600 a year: the lower half of a folding two-blade propeller's hub. Datum is the motor's rotating face, 52 mm across, on the shaft's axis. A 4 mm shaft stub stands 4 mm out of it, with M3 threads at (0, ±6).

The blades pivot at (±14, 0). Each turns on a steel bush whose lower flange is 10 mm across and 1.5 thick. From the flange's top, 5.35 mm of washers, blade root and spring lead up to a top plate. An M3 screw comes down through plate and bush into your part. The blade root is 17 mm wide and rounded about its pivot.

Each blade pulls 600 N outward at 7,000 rpm, half of it at the flange. The motor gives 0.7 N m and the propeller lifts 34 N. Folding must end at 90° either way.

The blade's pull sets the layout. Each bush flange drops into a 10 mm recess, 1.2 deep, so 300 N bears on its edge at about 25 MPa and the M3 screw only clamps. Below the recess 5.3 mm of metal is left for that screw's thread, which makes the bar 6.5 mm thick. The bar is 45 x 21.

A rib 10.8 mm wide runs across the middle. It clears the round blade roots by 0.1 mm, and a blade's flank meets it just past 90°, so the fold ends there. The rib stops 0.2 mm below the top plate, so the plate rests on the bushes.

A 4 mm bore centres the hub on the shaft. The two motor screws sit in 6 mm counterbores in the rib, below the plate. At 6 mm radius they share 0.7 N m as 58 N each.

Milled 6061 keeps the recesses and the bore true to each other, which balance needs.

CAD program (build123d, mm):

```python
"""Hub."""

from build123d import *

CLEAR = {2: 2.4, 2.5: 2.9, 3: 3.4, 4: 4.5}
ROTOR_MOTOR = dict(d=52, foot=42, base=6.4, high=21, circle=25, m=3, deep=4.5, shaft=4, bore=0, stud=4, bearing=(11, 4), seat=[(0, 6), (0, -6)], rim=3.2)
HUB_D, HUB_DISC, HUB_T, HUB_BAR, HUB_R = 48, 1.5, 6.5, (45, 21), 8
PIVOT = 14
PIVOT_FLANGE = (10, 1.5)
PIVOT_SUNK = 1.2
SPRING_ROOM = 0.35
SPRING_SHIM = 0.2
WASHER_T = 0.5
ROOT_T = 3.8
ROOT_R = 8.5
HUB_SEAT = 6
HUB_SINK = 6
STACK_Z, STACK_H = HUB_T - PIVOT_SUNK + PIVOT_FLANGE[1], ROOT_T + 2 * WASHER_T + SPRING_SHIM + SPRING_ROOM  # what the bush carries under the plate
RIB_HALF, RIB_Z = PIVOT - ROOT_R - 0.1, STACK_Z + STACK_H - 0.2  # the rib ends the fold
LOW = (Align.CENTER, Align.CENTER, Align.MIN)


def paired(spots):
    """Each place and its twin on the other side."""
    return [(side * x, y) for x, y in spots for side in (1, -1)]


def outline(points, radius=0):
    """A polygon with rounded corners; a point may carry its own radius."""
    with BuildSketch() as shape:
        with BuildLine():
            Polyline(*[p[:2] for p in points], close=True)
        make_face()
        for p in points:
            if r := p[2] if len(p) > 2 else radius:
                fillet(shape.vertices().sort_by_distance((*p[:2], 0))[0], r)
    face = shape.sketch.face()
    return face if face.normal_at().Z > 0 else -face


def turned(profile):
    """A solid of revolution about z from (radius, z) corners."""
    with BuildPart() as part:
        with BuildSketch(Plane.XZ):
            add(outline(profile))
        revolve(axis=Axis.Z)
    return part.part


def drilled(plane, spots, d, depth, sink=0):
    """Holes into a plane that looks out of the piece, with a countersink if its diameter is given."""
    mouth = [(sink / 2, 0), (d / 2, (d - sink) / 2)] if sink else [(d / 2, 0)]
    tool = turned([(0, 0), *mouth, (d / 2, -depth), (0, -depth)])
    return [plane.location * Pos(u, v) * tool for u, v in spots]


def facing(z, way=1):
    """A level plane that looks up or down, with x kept; looking down, its second axis is -y."""
    return Plane((0, 0, z), x_dir=(1, 0, 0), z_dir=(0, 0, way))


with BuildPart() as hub:
    Cylinder(HUB_D / 2, HUB_DISC, align=LOW)
    with BuildSketch():
        RectangleRounded(*HUB_BAR, HUB_R)
    extrude(amount=HUB_T)
    with BuildSketch():
        Rectangle(2 * RIB_HALF, HUB_BAR[1])
    extrude(amount=RIB_Z)
    top = facing(RIB_Z)
    add(drilled(top, [(0, 0)], ROTOR_MOTOR["shaft"], RIB_Z), mode=Mode.SUBTRACT)  # pilot on the motor's shaft
    add(drilled(top, ROTOR_MOTOR["seat"], CLEAR[3], RIB_Z), mode=Mode.SUBTRACT)
    add(drilled(top, ROTOR_MOTOR["seat"], HUB_SINK, RIB_Z - HUB_SEAT), mode=Mode.SUBTRACT)
    add(drilled(facing(HUB_T), paired([(PIVOT, 0)]), 3, HUB_T), mode=Mode.SUBTRACT)
    add(drilled(facing(HUB_T), paired([(PIVOT, 0)]), PIVOT_FLANGE[0], PIVOT_SUNK), mode=Mode.SUBTRACT)

result = hub.part
```
